Between a circuit board and an LCD, one piece must locate the glass, its two rubber contact strips and an edge-lit backlight. Datum: display centre on the board's front face, z toward the viewer, x to the viewer's left, y up; mm.

- LCD 64 x 43, back at z 3.2, front at z 6; contact ledges 3 wide at both ends, facing the board at z 4.6. View 53 x 35.
- Strips 2 x 22, 5.5 long when free, at x ±30.6, squeezed between board and ledges. From behind, only they may press on the glass.
- Backlight stack 56 x 48 x 1.8 on the board, centred at y -2.5; its moulding gate stands out at the top edge, x 20.
- Board 1.6 thick, with 1.6 holes at (-32.7, 15) and (32.7, -19).
- Housing: inner face at z 7.2; ribs 46.6 apart above and below, from z 5.2; bosses 67.6 apart at the sides.
- Assembled by hand, -20 to +60 °C, 20,000 a year.

The strips must stay upright while they are squeezed, and the light must stay in. A white injection moulding in PC-ABS V0 does both, reflecting stray light back into the guide.

A 1 mm deck divides the piece. In front, a rim locates the glass; behind, a pocket of 56.4 x 48.4 holds the backlight. The deck stops 0.2 short of the glass, so from behind the strips alone press on it. Its opening, about 54 x 36, clears the view.

The strips stand in slots of 2.4 x 22.4, and the solid ends beside the slots are cored to keep the walls even. The two upper cores are 9 long. The two lower ones run on to y -26.7, 14.1 long, which leaves a wall of 1.4 below them. At 9 they would leave each lower corner solid, 5.4 x 6.5 and 3 deep, about twice the thickness of the walls, so it would sink and cool slowly. A notch in the pocket's top wall clears the guide's gate.

Two pegs of 1.2 mm enter the board's holes. They sit at different heights left and right, but that does not fix which way up the frame goes: after a half turn about (0, -2), midway between them, each peg enters the other's hole. The frame then sits 4 mm low, and its rim passes outside the housing's lower rib, which is 1.2 thick. Only the glass stops it: the rib reaches 0.8 past the glass's front, and screws driven against it can crack the glass. So the notch for the gate must be seen at the top before the board is screwed down. The rim ends 0.2 short of the housing. A plain two-plate tool parts at the deck, and the walls are drafted 1° or less.

The model, in FreeCAD:

```python
"""Display frame. The glass lies just clear in front of the deck at z = 0, the backlight behind it.

x and y are the brief's, but z runs the other way: from the deck's front toward the board, whose front face is at z = 3.
"""

import math

import FreeCAD as App
import Part
from FreeCAD import Vector

WALL = 2
PLAY = 0.2
PCB = 1.6
RECESS_Z = 0.8
ADHESIVE = 0.1
INSIDE_Z = RECESS_Z + WALL
VIEW = (53, 35)
EMBOSS = 0.3
KEY_GAP = 0.1
SWITCH_H = 9.5
LOGIC_Z = RECESS_Z - ADHESIVE - EMBOSS + KEY_GAP + SWITCH_H
GLASS = (64, 43)
STRIP, STRIP_X = (2, 22, 5.5), 30.6  # free size, squeezed 16%
FRAME_WALL, DECK, DECK_Z = 1.4, 1, 7
POCKETS = [((2.4, 9), 17.1), ((2.4, 14.1), -19.65)]  # size and y; the lower ones run on to the bottom wall
FRAME = tuple(s + 2 * (PLAY + FRAME_WALL) for s in GLASS)
PEGS_AT, PEG_D = [(-32.7, 15), (32.7, -19)], 1.4
GUIDE = (56, 48)
GUIDE_GATE_X = 20
GUIDE_DROP = (GUIDE[1] - GLASS[1]) / 2  # the beams of the LEDs merge below the window


def grown(size, by):
    return size[0] + 2 * by, size[1] + 2 * by


def rectangle(size, z, at=(0, 0), radius=0):
    """A wire at depth z, centred on at, with its corners rounded if there is a radius."""
    x, y = size[0] / 2 - radius, size[1] / 2 - radius
    corners = [
        Vector(at[0] + sx * x, at[1] + sy * y, z)
        for sx, sy in [(1, 1), (-1, 1), (-1, -1), (1, -1)]
    ]
    if not radius:
        return Part.makePolygon(corners + corners[:1])
    arcs = [
        Part.makeCircle(radius, corner, Vector(0, 0, 1), 90 * i, 90 * i + 90)
        for i, corner in enumerate(corners)
    ]
    edges = []
    for arc, following in zip(arcs, arcs[1:] + arcs[:1]):
        edges += [arc, Part.makeLine(arc.Vertexes[-1].Point, following.Vertexes[0].Point)]
    return Part.Wire(edges)


def straight(size, z, amount, at=(0, 0), radius=0):
    return Part.Face(rectangle(size, z, at, radius)).extrude(Vector(0, 0, amount))


def tapered(size, z, amount, at=(0, 0), radius=0):
    """A block that narrows by 1 degree per side from depth z; a negative amount goes toward the viewer."""
    inset = abs(amount) * math.tan(math.radians(1))
    end = rectangle(grown(size, -inset), z + amount, at, radius - inset if radius else 0)
    return Part.makeLoft([rectangle(size, z, at, radius), end], True, True)


height, rim = LOGIC_Z - DECK_Z, DECK_Z - INSIDE_Z - PLAY
frame = tapered((FRAME[0], FRAME[1] + 2 * GUIDE_DROP), 0, height, (0, -GUIDE_DROP), 1)
frame = frame.fuse(tapered(FRAME, 0, -rim, radius=1)).removeSplitter()
frame = frame.cut(tapered(grown(GLASS, PLAY + 0.1), -rim, rim))
frame = frame.cut(straight(grown(GUIDE, PLAY), DECK, height, (0, -GUIDE_DROP), 0.5))

frame = frame.cut(tapered(grown(VIEW, 0.5), height, -height))
for x in (-STRIP_X, STRIP_X):  # slots of the contact strips
    frame = frame.cut(tapered(grown(STRIP, PLAY), height, -height, (x, 0)))

for x in (-STRIP_X, STRIP_X):  # cored beside the slots
    for size, y in POCKETS:
        frame = frame.cut(straight(size, DECK, height, (x, y)))
# room for the light guide's gate
frame = frame.cut(straight((6, 4), DECK, height, (GUIDE_GATE_X, GLASS[1] / 2)))

pegs = [Part.makeCylinder(PEG_D / 2 - 0.1, PCB, Vector(x, y, height)) for x, y in PEGS_AT]
frame = frame.multiFuse(pegs).removeSplitter()

result = frame
Part.show(result)
```
